The elbow motor of a welding robot stands out from the side of its housing, where spatter and fixtures can hit it from the front and below. It needs a shield there.

- Datum: the motor's axis and the housing's flat face; u points square to the housing's lower front edge, v runs along that edge, forwards and up
- Motor: 130 mm square, its sides turned 2.5° from u and v (from u towards v), corners on a 164 mm circle, 150 mm long
- Housing edge at about u 95; the guard may overhang it by 3 mm at most
- Two M4 threads in the face at u 82, v 58 and 132
- Shield the motor from v 0 to 82, between 10 and 70 mm from the face
- Leave at least 8 mm of air to the motor
- Withstand a knock from a hand-held part; hot spatter
- 400 needed yearly

A foot and a wall at right angles make this a one-bend sheet part. I choose 3 mm S355, laser cut, because it takes knocks and spatter that would dent or melt a plastic cover. It needs no tooling at 400 a year. Tumbling removes the burrs before powder coating.

The wall's outer face stands at u 97, about 2 mm outside the housing edge. The motor's corners reach u 67 at most, so the wall's inner face at 94 leaves 27 mm. It rises 78 mm from the housing and is 170 mm long near the foot, narrowing towards a free edge with rounded corners.

The foot runs only from v 45 to 145. Its nearest corner, at u 75 and v 45, faces a flat side of the motor, 65 mm from the axis. Measured square to that side, the corner lies 75 cos 2.5° + 45 sin 2.5° = 77 mm out, which leaves 12 mm of air. Two 4.5 mm holes take the M4 screws. The bend has a 3 mm inside radius, equal to the sheet.

The part in build123d (millimetres):

```python
"""Guard of the elbow motor. x is u and y is v; the housing's face is z = 0, and the foot and wall stand out from it towards -z."""

import math
from build123d import *

CLEAR = {3: 3.4, 4: 4.5, 5: 5.5, 6: 6.6, 8: 9, 10: 11, 12: 13.5}
GUARD_IN = 75
GUARD_OUT = 97
GUARD_FOOT = (45, 145)
GUARD_HOLES = [(82, 58), (82, 132)]
GUARD_SHEET, GUARD_WALL = 3, [(145, -7, 0), (-25, -7, 3), (0, -78, 6), (80, -78, 10), (145, -30, 6)]


def on(side, u=0, v=0, level=0, turn=0):
    """A place whose z points to a side such as "-Y"; its x is u, turned about z."""
    k = "XYZ".index(side[1])
    origin = [u, v]
    origin.insert(k, level)
    normal = [(i == k) * (1 if side[0] == "+" else -1) for i in range(3)]
    return Location(Plane(origin, (0, 1, 0) if k == 0 else (1, 0, 0), normal)) * Rot(0, 0, turn)


def closed(arcs):
    """The face inside a chain of corners and arcs (start, middle, end), joined by straight lines."""
    edges = []
    for arc, after in zip(arcs, arcs[1:] + arcs[:1]):
        if len(arc) == 3:
            edges.append(Edge.make_three_point_arc(*arc))
        if (after[0] - arc[-1]).length > 1e-6:
            edges.append(Edge.make_line(arc[-1], after[0]))
    return Face(Wire(edges))


def outline(corners, inset=0):
    """A polygon with rounded corners, drawn in by inset."""
    arcs = []
    for before, corner, after in zip(corners[-1:] + corners, corners, corners[1:] + corners[:1]):
        at = Vector(corner[:2])
        come, go = (at - Vector(before[:2])).normalized(), (Vector(after[:2]) - at).normalized()
        half = math.atan2(come.cross(go).Z, come.dot(go)) / 2
        inward = Vector(0, 0, 1).cross(come + go).normalized()
        at += inward * (inset / math.cos(half))
        radius = max(corner[2] - math.copysign(1, half) * inset, 0) if corner[2] else 0
        leg, rise = radius * abs(math.tan(half)), math.copysign(radius, half) * (1 / math.cos(half) - 1)
        arcs.append([at - come * leg, at + inward * rise, at + go * leg] if radius else [at])
    return closed(arcs)


def disc(d, at=(0, 0)):
    return Face(Wire.make_circle(d / 2, Plane((*at, 0))))


def prism(axis, shape, start, end, draft=0, edge=0):
    """An outline drawn along an axis from level start to end. It narrows by draft, and its far edge is rounded."""
    face = shape if isinstance(shape, Face) else outline(shape)
    side = "-+"[end > start] + axis
    if side in ("-X", "+Y", "-Z"):
        face = face.mirror(Plane.XZ)
    with BuildPart() as part:
        extrude(face if face.normal_at().Z > 0 else -face, abs(end - start), taper=draft)
        if edge:
            fillet(part.faces().filter_by(Plane.XY).sort_by(Axis.Z)[-1].edges(), edge)
    return on(side, level=start) * part.part


def rods(axis, d, places, start, end, draft=0, edge=0):
    return [prism(axis, disc(d, at), start, end, draft, edge) for at in places]


def cut(shapes):
    add(shapes, mode=Mode.SUBTRACT)


t, out = GUARD_SHEET, GUARD_OUT
with BuildPart() as guard:
    add(prism("Y", [(GUARD_IN, 0, 0), (GUARD_IN, -t, 0), (out - t, -t, t), (out - t, -3 * t, 0), (out, -3 * t, 0), (out, 0, 2 * t)], *GUARD_FOOT))
    add(prism("X", GUARD_WALL, out - t, out))
    cut(rods("Z", CLEAR[4], GUARD_HOLES, -t, 0))

result = guard.part
```
